- Holds a short steel guide tube on the wire's line, between two pairs of feed rolls.
- Datum: the wire, with x to the right, y to the rear, and z up from the middle between the pairs.
- Guide tube: vertical at x 0, y 0, with a 4.96 mm seat and a 6 mm collar that rests on top at z 15.5. It is glued in.
- Support: a housing post with a flat face at y 3.5, from x 36 to 59 and z 6.5 to 15.5. It has two 4 mm dowels at x 40 and 55, and an M4 thread at x 47.5, all at z 11.
- Gear teeth turn above z 18.9, and a pinion turns behind the wire from y 10 to the rear. A cover edge lies at y -8, and the M4 cap head, 4 mm high, must stay behind it.
- Load: 150 N along the wire if it snags. The tube must stay within 0.2 mm.
- It comes out for cleaning and must return to the same place. 200 a year.

The wire lies 36 mm beyond the post, so this is a short cantilever that must be stiff and return to its place. A milled bar of S235 does it, 63 mm long, 9 mm high and 7 mm thick.

With 150 N at the tube, the bar bends at about 70 MPa at the first dowel hole and gives about 0.04 mm. The 7 mm thickness puts the front at y -3.5. A 4 mm screw head then ends at -7.5, half a millimetre behind the cover's edge.

Two reamed 4.03 mm holes fit the dowels and set the position. The screw between them has a 4.5 mm clearance hole and only clamps. The dowels stand 15 mm apart and the tube 40 mm beyond them, so their 0.03 mm of play lets the tube sit up to 0.1 mm high or low. With the bend that makes about 0.14 mm, inside the 0.2 mm. Press the tube down while the screw is tightened: that takes up the play the same way each time, and the tube returns to its place.

The tube's 5 mm hole leaves 1 mm of steel at front and back and 1.5 mm at the end. That is enough because the collar passes the wire's drag onto the top face, and the glue only steadies the tube.

The part in CadQuery (millimetres):

```python
"""Guide holder. The origin is on the wire at the bar's mid-height, which is z 11 in the brief."""

import cadquery as cq

DOWEL_PLAY = 0.03
CLEAR = {4: 4.5, 5: 5.5, 6: 6.6, 8: 9, 10: 10.5, 12: 13}
POST_X = (36, 59)
HOLDER_W = 9
HOLDER_T = 7
HOLDER_PIN = (4, 16)
HOLDER_PINS = (40, 55)
HOLDER_SCREW_X = sum(HOLDER_PINS) / 2
CENTRE_GUIDE = 5

left, right = 0.5 - HOLDER_W / 2, POST_X[1]
result = (
    cq.Workplane("XY", origin=((left + right) / 2, 0, 0))
    .box(right - left, HOLDER_T, HOLDER_W)
    .edges("|Y")
    .fillet(1)
    .faces(">Z")
    .workplane(origin=(0, 0, 0))
    .hole(CENTRE_GUIDE)
    .faces("<Y")
    .workplane(origin=(0, 0, 0))
    .pushPoints([(HOLDER_SCREW_X, 0)])
    .hole(CLEAR[4])
    .faces("<Y")
    .workplane(origin=(0, 0, 0))
    .pushPoints([(x, 0) for x in HOLDER_PINS])
    .hole(HOLDER_PIN[0] + DOWEL_PLAY)
)
```
